- Closes the rear of a palletizing robot's welded floor frame and carries its two rear feet.
- Joins two parallel side beams: rectangular steel tubes 60 wide, 120 high, 3 wall, with outer faces 820 mm apart. Their rear ends may be cut to suit the joint.
- Beam undersides lie 6 mm above the floor. A 4 mm deck is welded on top, with its underside at 126 mm.
- Two foot pads, 60 mm wide, are welded to the rear face. They are centred 380 mm either side of the middle, from 12 to 70 mm above the floor.
- Each foot can push up with 1.9 kN, up to 80 mm behind that face.
- Indoors; no open tube ends may show at the rear corners.
- 150 a year.

The same tube as the side beams, 60 x 120 x 3 in S235, brings all faces flush for deck and feet. It is sawn from stock, with both ends mitred at 45°. A square butt joint would leave either this beam's ends or the side beams' ends open; the mitre closes both.

The long side, 820 mm, faces the rear, so each foot pad has flat wall behind it out to the frame's edge. The inner side is 700 mm long.

A foot twists the beam about its axis with 1.9 kN x (80 + 30) mm = 209 N m. In the closed section that gives 209,000 / (2 x 57 x 117 x 3) = 5 MPa, so the 3 mm wall has ample strength. An open channel of this wall would twist far more.

The part in FreeCAD (millimetres):

```python
"""Rear beam. x runs along it from one end, +y looks to the frame's rear, and z = 0 is its mid-height, 66 above the floor."""

import FreeCAD as App
import Part
from FreeCAD import Vector

STEM_WIDTH = 820
BEAM_W, BEAM_H, BEAM_WALL, BEAM_R = 60, 120, 3, 6
length = STEM_WIDTH
mitres = ["start", "end"]


def rounded_bar(width, height, radius):
    """A bar along x, centred on the axis, with its four long edges rounded."""
    bar = Part.makeBox(length, width, height, Vector(0, -width / 2, -height / 2))
    long_edges = [e for e in bar.Edges if e.BoundBox.XLength > length / 2]
    return bar.makeFillet(radius, long_edges)


def wedge(points):
    """A triangular cutter, taller than the beam."""
    corners = [Vector(x, y, -BEAM_H) for x, y in points]
    face = Part.Face(Part.makePolygon(corners + corners[:1]))
    return face.extrude(Vector(0, 0, 2 * BEAM_H))


beam = rounded_bar(BEAM_W, BEAM_H, BEAM_R).cut(
    rounded_bar(BEAM_W - 2 * BEAM_WALL, BEAM_H - 2 * BEAM_WALL, BEAM_R - BEAM_WALL)
)

# 45 degree mitres, with the full length at the rear face
if "start" in mitres:
    beam = beam.cut(wedge([
        (-BEAM_W / 2, BEAM_W),
        (-BEAM_W / 2, -BEAM_W),
        (1.5 * BEAM_W, -BEAM_W),
    ]))
if "end" in mitres:
    beam = beam.cut(wedge([
        (length + BEAM_W / 2, BEAM_W),
        (length - 1.5 * BEAM_W, -BEAM_W),
        (length + BEAM_W / 2, -BEAM_W),
    ]))

result = beam
Part.show(result)
```
